- One pin for four joints in a circuit breaker's linkage. Each joint also needs something hung beside it.
- Joint: a lever 8 mm thick in the middle, a link on each side, all with Ø8 holes. The widest stack measures 21.6 mm.
- Beside the joint, 24.5 mm from its middle: the hook of a tension spring, at three of the pins. Opening springs pull with up to about 190 N.
- At the fourth pin an indicator's lever, with a slot of 8.2 mm, runs 20 to 23 mm from the middle.
- Room: 33 mm from the middle on that side, 15 mm on the other.
- Worst load: a short circuit pushes at most 9.3 kN through an outer pole's joint. The lever takes it in the middle, and the links, centred 7.6 mm to each side, share it.
- The joints turn at every one of 3,000 operations, greased.
- Quantity: 8,000 a year.

Bending decides the steel. Half of 9.3 kN acts in each link, 7.6 mm from the middle, and the lever spreads its share over 8 mm: 4,650 x (7.6 - 2) = 26 N·m. On a pin of 7.94 mm that is 530 MPa. Mild steel would stay bent, so the pin is 23MnB4, quenched and tempered, then ground to run in the Ø8 holes.

A head of Ø12 x 2 mm on one side and a clip in a groove on the other leave a grip of 22.4 mm. The widest stack keeps 0.8 mm of play.

Beyond the head the pin goes on at full diameter, so the indicator's slot runs on the same 7.94 mm. Then comes a neck of Ø6, 2.5 mm wide, at 24.5 mm. A spring's hook drops into it and can't wander off. The tail ends 27.3 mm from the middle, inside the 33 mm.

Cold heading forms the collar without turning a whole bar down from 12 mm. Only groove and neck are cut. One pin for all four joints makes 8,000 a year of a single kind.

CAD program (OpenSCAD, mm):

```openscad
// Tailed pin.

$fn = 96;

PIN_D = 8;
PIN_PLAY = 0.06;
TAIL_NECK = 6;
TAIL_NECK_X = 24.5;
NECK_W = 2.5;

CLIP_GROOVE = 0.75;

PIN_GRIP = 22.4;

// A pin about the middle of its grip, with a groove for a clip; a necked tail on its head takes a spring or a flag.
module tailed_pin(grip, lead = 0.3) {
    half = grip / 2;
    r = (PIN_D - PIN_PLAY) / 2;
    head = -half - 2;
    neck = -TAIL_NECK_X - NECK_W / 2;
    start = neck - 1.5;
    end = half + 2.2;

    rotate([0, 90, 0])
        rotate_extrude()
            polygon([
                [0, start],
                [r - lead, start],
                [r, start + lead],
                [r, neck],
                [TAIL_NECK / 2, neck],
                [TAIL_NECK / 2, neck + NECK_W],
                [r, neck + NECK_W],
                [r, head],
                [6, head],
                [6, -half],
                [r, -half],
                [r, half],
                [3, half],
                [3, half + CLIP_GROOVE],
                [r, half + CLIP_GROOVE],
                [r, end - lead],
                [r - lead, end],
                [0, end]
            ]);
}

tailed_pin(PIN_GRIP);
```
